Two M3 x 25 screws tighten the belt of a small slide by drawing its end toward this part, which sits in the aluminium carriage. We need 1,600 a year.

Heights are from the module's base, and cross positions from the carriage's centre line, in mm. The carriage has a pocket 9 long and 38 across, its corners rounded to a radius of 2.2. The top face is at 53, but a field as wide as the pocket is sunk along it to 51.8, and there the pocket opens. Its floor is at 47, but the middle 16.6 is open right through. Beside that opening the floor is 2 thick, with 4.3 holes at ±13 for M4 x 6 button screws from below.

The M3 screws run lengthwise at ±5, height 45.8. Belt parts pass underneath, up to 40.3. Allow for 368 N of belt pull on the pair. The thread is used again at every service, and nothing may stand above the top face, where tool plates lie.

The M3 screws lie 1.2 mm below the pocket's floor, so a plain bar in the pocket would miss them. A tongue 16 mm wide reaches down through the opening to 42.5. It leaves 1.8 mm of metal under the threads and 2.2 mm above the parts that pass below.

Shoulders on both sides rest on the floor at 47. The pocket's wall takes the 368 N, and two M4 threads at ±13 hold the bar down, since the pull comes in below that wall and tries to tip it.

S235 is chosen for the threads: M3 in aluminium wears when it is tightened again and again. Each thread runs through the full 8.9 mm. The bar is milled from flat stock, 8.9 x 37.9 mm, which gives 0.1 mm of play in the pocket. Its top is at 52.8, with a 0.3 mm chamfer. A flush top would leave nothing for tolerance: with 0.1 mm either way on the bar's height above its shoulders, and as much on the height from the pocket's floor to the top face, the bar could stand 0.2 mm too high and lift a tool plate. At 52.8 the bar rises 5.8 mm above its shoulders, and at worst comes level with the top face.

The model, in CadQuery:

```python
"""Tension bar."""

import cadquery as cq

LEAD_IN = 0.3
CAR_TOP = 53
FIELD_W = 38
BAR_W = 9
BAR_R = 2.2
BAR_HOLE_Y = 13
BAR_SEAT, BAR_BOTTOM, BAR_PLAY, TONGUE_W = 47, 42.5, 0.1, 16
BAR_TOP = CAR_TOP - 0.2  # the tolerances of bar and pocket never lift it above the carriage's top face
TENSION_Y = 5
TENSION_Z = 45.8
SIDES = (-1, 1)

shoulders = (
    cq.Workplane("XY", origin=(0, 0, BAR_BOTTOM))
    .pushPoints([(0, s * (TONGUE_W + FIELD_W) / 2) for s in SIDES])
    .box(BAR_W, FIELD_W, BAR_SEAT - BAR_BOTTOM, centered=(True, True, False))
)

bar = (
    cq.Workplane("XY", origin=(0, 0, BAR_BOTTOM))
    .rect(BAR_W - BAR_PLAY, FIELD_W - BAR_PLAY)
    .extrude(BAR_TOP - BAR_BOTTOM)
    .edges("|Z")
    .fillet(BAR_R)
    .faces(">Z")
    .edges()
    .chamfer(LEAD_IN)
    .cut(shoulders)
    .faces(">Z")
    .workplane(origin=(0, 0, BAR_TOP))
    .pushPoints([(0, s * BAR_HOLE_Y) for s in SIDES])
    .hole(4)
    .faces(">X")
    .workplane(origin=(0, 0, TENSION_Z))
    .pushPoints([(s * TENSION_Y, 0) for s in SIDES])
    .hole(3)
)

result = bar
```
